The lower eye of a robot's shock absorber swings beside its suspension arm, and needs something to turn on. Measured from the arm's face, the middle of the eye stands at 14 mm; the eye is 12 mm wide, 12 mm in bore and 20 mm outside, and must stay free to swing. The arm has an M8 thread on the eye's axis, a 16 mm washer under an M8 screw of class 10.9 closes the far end, the shock pushes with up to 2.9 kN across that axis, and we need 240 a year for use in rain and mud.

The load hangs 14 mm off the arm, so this is a short cantilever clamped by an M8 screw. I turn it from quenched and tempered 42CrMo4 and zinc plate it against the rain.

A shoulder of 17 mm diameter and 7.8 mm length stands on the arm and sets the eye's place. Beyond it a journal of 11.96 mm runs in the 12 mm bore. The journal is 12.4 mm long for an eye of 12 mm, so the washer clamps the bush and leaves the eye 0.4 mm of side play. The bore is 8.2 mm for the screw.

Bending is worst where the journal meets the shoulder: 2.9 kN × 6.2 mm = 18 N m on a section of 131 mm³, or 137 MPa. The screw must also clamp hard enough that the shoulder never lifts off the arm: some 25 kN on the journal's 59 mm² adds 420 MPa, where mild steel would yield. Together that is 557 MPa, against a yield of 750 MPa for the tempered bar; soft-annealed 42CrMo4 would yield too. The eye's pressure is 2,900/(12 × 12) = 20 MPa.

The model, in FreeCAD:

```python
"""Shock bush."""

import FreeCAD as App
import Part
from FreeCAD import Vector

SLIP = 0.04
ARM_X = 155
ARM_T = 8
SHOCK_X = 133
EYE_BORE = 12
EYE_ROOM = 12.4

BUSH_L = ARM_X - ARM_T - SHOCK_X + EYE_ROOM / 2
FLANGE_R = 17 / 2
FLANGE_L = BUSH_L - EYE_ROOM
EYE_R = (EYE_BORE - SLIP) / 2
BORE_R = 8.2 / 2
CHAMFER = 0.3

# Points (r, z) of the turned faces, with their exposed corners chamfered
BUSH_OUTSIDE = [
    (FLANGE_R - CHAMFER, 0),
    (FLANGE_R, CHAMFER),
    (FLANGE_R, FLANGE_L - CHAMFER),
    (FLANGE_R - CHAMFER, FLANGE_L),
    (EYE_R, FLANGE_L),
    (EYE_R, BUSH_L - CHAMFER),
    (EYE_R - CHAMFER, BUSH_L),
]
BUSH_BORE = [
    (BORE_R + CHAMFER, 0),
    (BORE_R, CHAMFER),
    (BORE_R, BUSH_L - CHAMFER),
    (BORE_R + CHAMFER, BUSH_L),
]

points = [Vector(r, 0, z) for r, z in BUSH_OUTSIDE + BUSH_BORE[::-1]]
half_section = Part.Face(Part.makePolygon(points + points[:1]))
bush = half_section.revolve(Vector(0, 0, 0), Vector(0, 0, 1), 360)

result = bush
Part.show(result)
```
